Two of the screws that hold the robot's forearm can only be reached with a straight driver through a window in a cast wall. Once they are tight, the window has to be closed, since the wrist motors are behind it and the torch cable and weld fume are in front.

The window is as cast, 28 by 44 with 5 mm corner radii, and the wall is 6 to 6.7 thick. The torch cable moves about in front of the wall, so nothing hard or sharp should stand out there. The closure has no load to carry, but must stay put while the forearm turns and stops hard. Service staff will take it out perhaps once in several years, from the front. Please plan for 400 a year.

An as-cast hole varies too much for a rigid lid without screws and a gasket. A block of rubber seals and holds itself. I use nitrile, laser-cut from 6 mm sheet, with no mould to pay for.

It is 30 by 46 with 6 mm corners, 1 mm larger than the window on every side. That squeeze takes up the casting's tolerance and the paint, and keeps the light plug in place when the arm stops.

At 6 thick it fills the wall and can be set flush, so nothing catches the torch cable. There is no lip or handle. A flat blade at the edge levers it out, and it can be pushed back in by hand.

CAD program (CadQuery, mm):

```python
"""Access plug."""

import cadquery as cq

ACCESS_WINDOW = (28, 44, 5)  # width, length, corner radius
ACCESS_THICK = 6
CAST_OVERSIZE = 1

width, length, radius = ACCESS_WINDOW

access_plug = (
    cq.Workplane("XY")
    .rect(width + 2 * CAST_OVERSIZE, length + 2 * CAST_OVERSIZE)
    .extrude(ACCESS_THICK)
    .edges("|Z")
    .fillet(radius + CAST_OVERSIZE)
)

result = access_plug
```
